A stacker measures its lift height with a draw-wire encoder, and this part ties the end of the 1 mm wire to the moving carriage. The wire runs straight up, 65 mm from the rear face of the carriage's steel back plate, and ends 430 mm above the floor when the forks are down; there the plate is solid from 395 to 462 mm. The wire pulls down with about 10 N over 1,600 mm of travel, a fixed tie passes 129 mm from the plate's face, and 200 are needed a year.

The wire has to stay upright for the reading to be true, so the lug's only real task is to hold one small hole exactly 65 mm out from the plate. It is a flat tongue, 24 mm wide and 77 long, welded to the back plate at one end.

The load is trivial: 10 N x 65 mm bends it at under 3 MPa. The 8 mm thickness is there for stiffness against knocks and for an easy weld to a thick plate. S355 matches the carriage that it is welded to.

The 3 mm hole takes the wire's end. The tip reaches 12 mm past it, rounded to 8 mm, and stays more than 45 mm off the tie. It is laser-cut and then drilled.

The model, in CadQuery:

```python
"""Wire lug. The wire's hole is on the origin, and the end at x = 65 is welded to the back plate. z = 0 is the underside, 430 above the floor with the forks down."""

import cadquery as cq

WEB_T = 8
FORK_FACE = 10
BACK_T = 25
BACK_X = FORK_FACE - BACK_T
WIRE_X = -80

lug = (
    cq.Workplane("XY", origin=(-12, 0, 0))
    .box(BACK_X - WIRE_X + 12, 24, WEB_T, centered=(False, True, False))
    .edges("|Z and <X")
    .fillet(8)
    .faces(">Z")
    .workplane(origin=(0, 0, 0))
    .hole(3)
)

result = lug
```
